- Closes the gap between floor and housing behind the spinning roller of a robot vacuum, and turns flung grit back up.
- It sits on the outside of a flat land, 152 mm long and 7 mm deep, that slopes at 50° to the floor. The land's lower edge is 3.5 mm above the floor, and the part may hang over it.
- The suction mouth in front is 150 mm long.
- The roller's axis is 19 mm above the floor and 16.4 mm ahead of the land's lower edge. The roller's radius is 19 mm.
- At this part the housing floats from 1.7 mm below to 5 mm above its normal height, so the part touches hard floors often and must not scratch them. Only its own weight holds the housing down, with less than 2 N at this part.
- Grit, hair and damp floors.
- 100,000 a year.

A part that rubs on floors under the housing's weight should be plain rubber sheet. EPDM stands damp and wear, and a flat strip needs only a steel-rule die.

The strip is 150 × 10 × 1 mm, as long as the mouth. Of its width, 6.3 mm lies on the land for glue and 3.7 mm hangs free. At 50° the free lip reaches down 3.7 × sin 50° = 2.8 mm, and the thickness adds 0.6 mm at its outer corner. That closes the 3.5 mm gap almost exactly.

The tip stays about 4 mm from the roller. The lip is too stiff to bend by the whole 1.7 mm that the housing can drop. With a modulus of about 4 N/mm² for EPDM, its stiffness is 3 × 4 × (150 × 1³ / 12) / 3.7³ = 3 N/mm, and at 50° the floor would have to push with 3 × 1.7 / cos² 50° = 12 N. The housing's weight gives less than 2 N. So on a flat floor the lip yields less than 0.3 mm and then carries the housing. The roller still reaches the floor there, as its axis stands one radius above it. The corners are rounded to 1 mm.

The part in FreeCAD (millimetres):

```python
"""Scraper. A rubber lip behind the roller: it closes the gap to the floor and turns flung grit back up.
Drawn flat: y = 0 is the land's lower edge, the free lip points to +y, and z = 0 is the face on the land."""

import FreeCAD as App
import Part
from FreeCAD import Vector

HOOD_RIGHT = -78
HOOD_LEFT = 72
SCRAPER_LAND = 6.3
SCRAPER_LIP = 3.7
SCRAPER_T = 1

outline = Part.makeBox(
    HOOD_LEFT - HOOD_RIGHT,
    SCRAPER_LAND + SCRAPER_LIP,
    SCRAPER_T,
    Vector((HOOD_RIGHT - HOOD_LEFT) / 2, -SCRAPER_LAND, 0),
)
corners = [e for e in outline.Edges if e.BoundBox.ZLength > SCRAPER_T / 2]

result = outline.makeFillet(1, corners)
Part.show(result)
```
